- Sits between the two ball bearings of a robot's panning neck, so that the shaft's lock nut can be tightened without loading the balls.
- Shaft: 24.98 mm, slid in from above after bearings and spacer are in place.
- Bearings: 25 x 37 x 7 mm. The inner ring is 28.8 mm across its outside and the outer ring starts at 28.9 mm.
- Housing: its shoulders hold the outer rings 48 mm apart, nominally; the bore between them is 33 mm.
- Turns with the shaft at up to 90° a second, clean and dry.
- Nothing else holds it in line before the shaft arrives.
- Twenty a year, each matched to its own housing.

Length is what matters. If the sleeve is shorter than the distance between the housing's shoulders, the nut's force goes through the balls. It is turned from 6061-T6 bar and its end is faced to the length measured on its own housing, 48 mm nominal.

The ends may touch only the inner rings, so they are 28.5 mm across for the last 2 mm. Between them the body grows to 32 mm. In the 33 mm bore that leaves 0.5 mm all round, so the loose sleeve can't drop far out of line before the shaft comes.

The bore is 25.2 mm, an easy slide over the shaft, with a 0.5 mm chamfer at each end to lead it in. Both ends are alike, so it can't go in the wrong way round.

The model, in FreeCAD:

```python
"""Pan spacer. As long as the housing between its shoulders, so that the lock nut clamps the inner rings and not the balls. Its collar centres it until the shaft is in."""

import FreeCAD as App
import Part
from FreeCAD import Vector

TOP_PLATE_T = 4
BEARING_BORE = 25
BEARING_W = 7
HOUSING_H = 58
SHAFT_SHOULDER = 28.5
SPACER_COLLAR = (32, 2)


def turned(profile):
    """The half section of a round piece about z, from (radius, z) corners."""
    points = [Vector(a, 0, z) for a, z in profile]
    return Part.Face(Part.makePolygon(points + points[:1]))


PAN_SPACER_L = HOUSING_H + TOP_PLATE_T - 2 * BEARING_W

bore, r, collar, step = BEARING_BORE / 2 + 0.1, SHAFT_SHOULDER / 2, SPACER_COLLAR[0] / 2, SPACER_COLLAR[1]
half = [(bore, 0.5), (bore + 0.5, 0), (r, 0), (r, step), (collar, step)]
spacer = turned([*half, *[(a, PAN_SPACER_L - z) for a, z in half[::-1]]]).revolve(Vector(0, 0, 0), Vector(0, 0, 1), 360)

result = spacer
Part.show(result)
```
